Two blocks on a machine's sheet-metal deck hold the ends of a lid's hinge rod. Each machine needs a pair, so 600 a year, the same for left and right.

Datum: rod axis y = 0, positive rearward; deck surface z = 0.

- The steel rod is 6 mm in diameter, 14 above the deck. It must not turn or creep out of the blocks; the lid turns on it.
- The lid's side runs 1 mm from the block's inner face.
- The 1 mm deck has one 5.5 mm hole for each block at y = −11, reached from below. Nothing may show on top.
- A 50 N push on the open lid's edge levers the rod upward with about 400 N at each block.
- Milk, water and cleaner; no crevices that need paint or plating.

Acetal suits a small wet block: it doesn't corrode, machines cleanly and grips a pressed rod. The block is milled, 17 mm wide, with a 5.9 mm cross hole for the 6 mm rod.

One M5 screw from below holds it, in a blind thread 12.5 deep. The rod pulls up 11 mm behind this screw, so the block tries to tip on its front toe. The toe reaches 36 mm ahead of the rod, which puts 400 × 36 / 25 = 580 N on the screw. With 11 mm of thread engaged, the acetal is sheared at about 7 MPa. A shorter toe would raise this force.

The top slopes from 25 mm high at the rod down to 6 at the toe. Over the screw it is still 19 high, so at least 3 mm of material covers the drilled hole. The same shape fits either side.

CAD program (CadQuery, mm):

```python
"""Hinge block."""

import cadquery as cq

HINGE_Y = 492
HINGE_H = 14
HINGE_W = 17
HINGE_SCREW_Y = 481
HINGE_PROFILE = [(-36, 0), (4, 0), (9, 9), (9, 19), (0, 25), (-36, 6)]


def hole(d, depth):
    return (
        cq.Workplane("XY", origin=(0, HINGE_SCREW_Y - HINGE_Y, 0))
        .circle(d / 2)
        .extrude(depth)
    )


block = cq.Workplane("YZ").polyline(HINGE_PROFILE).close().extrude(HINGE_W / 2, both=True)
pin = cq.Workplane("YZ", origin=(0, 0, HINGE_H)).circle(5.9 / 2).extrude(HINGE_W, both=True)

result = block.cut(pin).cut(hole(5, 12.5)).cut(hole(4.2, 14.5))
```
